Thirteen leads, a bundle 36 mm across, pass up through the hollow waist reducer of a robot arm. We need a fixed guard between them and the turning, greased parts.

Measure up from the reducer's fixed output face. The reducer has a Ø62 pilot bore from 0 to 12. Above it a Ø66 hollow shaft turns at up to 1,100 rpm, as far as 106. A shaft seal for Ø62 sits in the turret from 107 to 114 and turns with it, ±170° at up to 30 rpm. The turret's hole is Ø66 and ends at 118.

Below the face the drum leaves a pocket Ø79 and 4.1 deep. An O-ring of 70 mean diameter in the reducer's face must be covered. A nylon bushing for a Ø54 hole lines the upper end. The guard goes in from below, through the seal. Quantity: 300 a year.

A tube with a collar does the whole job: the tube guards and carries the seal, and the collar holds it. I turn it from C45, plunge-grind it to Ra 0.2 to 0.8 µm where the seal runs, since the spiral of a turned surface would pump grease past the lip, and blacken it. The seal rubs at only π × 0.062 × 30 / 60 = 0.1 m/s, so the surface needn't be hardened.

The outside is Ø61.96, which slides into the pilot and leaves 2 mm to the hollow shaft. The bore is Ø54 for the bushing, so the wall is 4 mm. The tube is 120 long and ends 2 mm above the turret's hole, so that grit on the roof doesn't fall into its bore. The ring between tube and hole stays open, so it is packed with grease to keep grit off the seal.

The collar is Ø78 and 4 thick. It has 0.1 mm of play in its pocket; the O-ring presses it down, seals it and keeps it from turning, so it needs no screws. The free end tapers by 2 mm over 6 mm, to open the seal's lip without cutting it. A seal for Ø62 asks for an end of about Ø58; a taper of 1 mm over 3 mm would end at Ø60, and the lip could catch on its edge. The taper starts at 114, where the seal ends, so the lip runs on the full diameter. The bushing's rim is wider than the tapered end, so the bushing goes in after the tube is through the seal.

CAD program (build123d, mm):

```python
"""J1 sleeve."""

from build123d import *

PLAY = 0.04
WAY = {"+X": (1, 0, 0), "-X": (-1, 0, 0), "+Y": (0, 1, 0), "-Y": (0, -1, 0), "+Z": (0, 0, 1), "-Z": (0, 0, -1)}


def point(way, level, at=(0, 0)):
    return {"X": (level, at[0], at[1]), "Y": (at[0], level, at[1]), "Z": (at[0], at[1], level)}[way[-1]]


def seat(way, level, at=(0, 0), turn=0):
    """The place on a face whose z looks along way."""
    return Plane(point(way, level, at), (0, 1, 0) if way[-1] == "X" else (1, 0, 0), WAY[way]).location * Location((0, 0, 0), (0, 0, turn))


def polygon(corners):
    """A sketch through corners (u, v) or (u, v, radius)."""
    with BuildSketch() as sketch:
        with BuildLine():
            Polyline([c[:2] for c in corners], close=True)
        make_face()
        for u, v, *radius in corners:
            if radius and radius[0]:
                fillet(sketch.vertices().sort_by_distance((u, v, 0))[0], radius[0])
    return sketch.sketch


def spun(profile):
    """The solid of revolution about z of a profile (r, z) or (r, z, radius)."""
    with BuildPart() as feature:
        revolve(polygon(profile).face().moved(Plane.XZ.location), Axis.Z)
    return feature.part


def turned(axis, profile, at=(0, 0), mode=Mode.ADD):
    add(spun(profile).moved(seat("+" + axis, 0, at)), mode=mode)


J1_FACE = 112  # the reducer's output face; this and STEP_TOP are heights above the floor
STEP_TOP = 229
J1_SLEEVE_D = 62
J1_SLEEVE_BORE, COLLAR_D, COLLAR_T, J1_SLEEVE_TOP = 54, 78, 4, STEP_TOP + 3


def sleeve_profile(d, bore, collar, collar_t, length):
    """Outside and inside of a cable sleeve, each from its free end; z = 0 on the collar's upper face, which lies 0.1 under the reducer's output face."""
    r = d / 2 - PLAY / 2
    return [(r - 2, length), (r, length - 6), (r, 0), (collar / 2, 0), (collar / 2, -collar_t)], [(bore / 2 + 1, length), (bore / 2, length - 1), (bore / 2, 1 - collar_t), (bore / 2 + 1, -collar_t)]  # the taper opens the seal's lip


J1_SLEEVE = sleeve_profile(J1_SLEEVE_D, J1_SLEEVE_BORE, COLLAR_D, COLLAR_T, J1_SLEEVE_TOP - J1_FACE)

with BuildPart() as sleeve:
    turned("Z", J1_SLEEVE[0] + J1_SLEEVE[1][::-1])

result = sleeve.part
```
